- Presses a rubber grommet into a cable cover so that the cable's entry is splash-tight. A tug on the cable is taken elsewhere.
- Datum: the cable's axis where it leaves the cover's flat face.
- Grommet: 9.5 mm across, standing 0.35 mm out of the face; it must be pushed in flush.
- The face is 27.6 mm wide at its lower edge, 6.8 below the axis, and 21.4 wide at its upper edge, 7.2 above.
- It leans back 26 degrees under a flat roof, and nothing may rise above that roof.
- Blind pilot holes, 1.3 mm across and 3.7 deep, lie 8 mm to either side of the axis, for tapping screws 1.6 x 5.
- Cable: 6.5 mm, flexible, and it may bend as soon as it is out.
- Indoors, up to 40 °C outside a warm motor; 20,000 a year.

A flat plate has to cover the grommet and spread the force of two small screws. Moulded in glass-filled PBT it comes out finished, with its holes and flare.

It is 1.8 mm thick, so the 5 mm screws reach 3.2 mm into their pilots and stop 0.5 short of the bottom. The outline follows the cover's face, with 0.6 mm corners. Because the face leans, a plate of full height would stick up past the roof, so its upper edge stops 0.9 mm short of the face's.

The cable's hole starts at 6.6 mm, close enough to back nearly the whole grommet, and widens to 7.3 mm outside, so the jacket doesn't bend over a sharp edge. The screw holes are 1.8 mm and leave about 3.4 mm of plate beside the cable. The outline has 2° of draft.

The part in CadQuery (millimetres):

```python
"""Power clamp."""

import math
import cadquery as cq

LEAD_IN = 0.4
CLAMP_T = 1.8
CLAMP_HOLE = 1.8
POWER_H = 12.6
POWER_BASE_W = 27.6
POWER_TOP_W = 21.4
POWER_SLOPE = 26
POWER_CABLE, POWER_CABLE_AT, POWER_CLAMP_AT = 6.5, 6.8, (8, 0)


def tan(degrees):
    return math.tan(math.radians(degrees))


def polar(r, degrees):
    return r * math.cos(math.radians(degrees)), r * math.sin(math.radians(degrees))


def outline(points, radius):
    """A polygon with rounded corners."""
    return cq.Sketch().polygon([*points, points[0]]).vertices().fillet(radius)


def clamp_holes(plate, cable, clamp, flare):
    """The holes of a clamp plate; the cable's is flared so that the jacket doesn't bend over an edge."""
    return (
        plate.cut(cq.Workplane(obj=cq.Solid.makeCone(cable / 2 + 0.05, cable / 2 + flare, CLAMP_T)))
        .faces(">Z")
        .workplane(origin=(0, 0, 0))
        .pushPoints([clamp, (-clamp[0], clamp[1])])
        .hole(CLAMP_HOLE)
    )


low, high = -POWER_CABLE_AT, POWER_H / polar(1, POWER_SLOPE)[0] - POWER_CABLE_AT - CLAMP_T * tan(POWER_SLOPE)
plate = (
    cq.Workplane("XY")
    .placeSketch(
        outline(
            [(-POWER_BASE_W / 2, low), (POWER_BASE_W / 2, low), (POWER_TOP_W / 2, high), (-POWER_TOP_W / 2, high)],
            radius=0.6,
        )
    )
    .extrude(CLAMP_T, taper=2)
)

result = clamp_holes(plate, POWER_CABLE, POWER_CLAMP_AT, LEAD_IN)
```
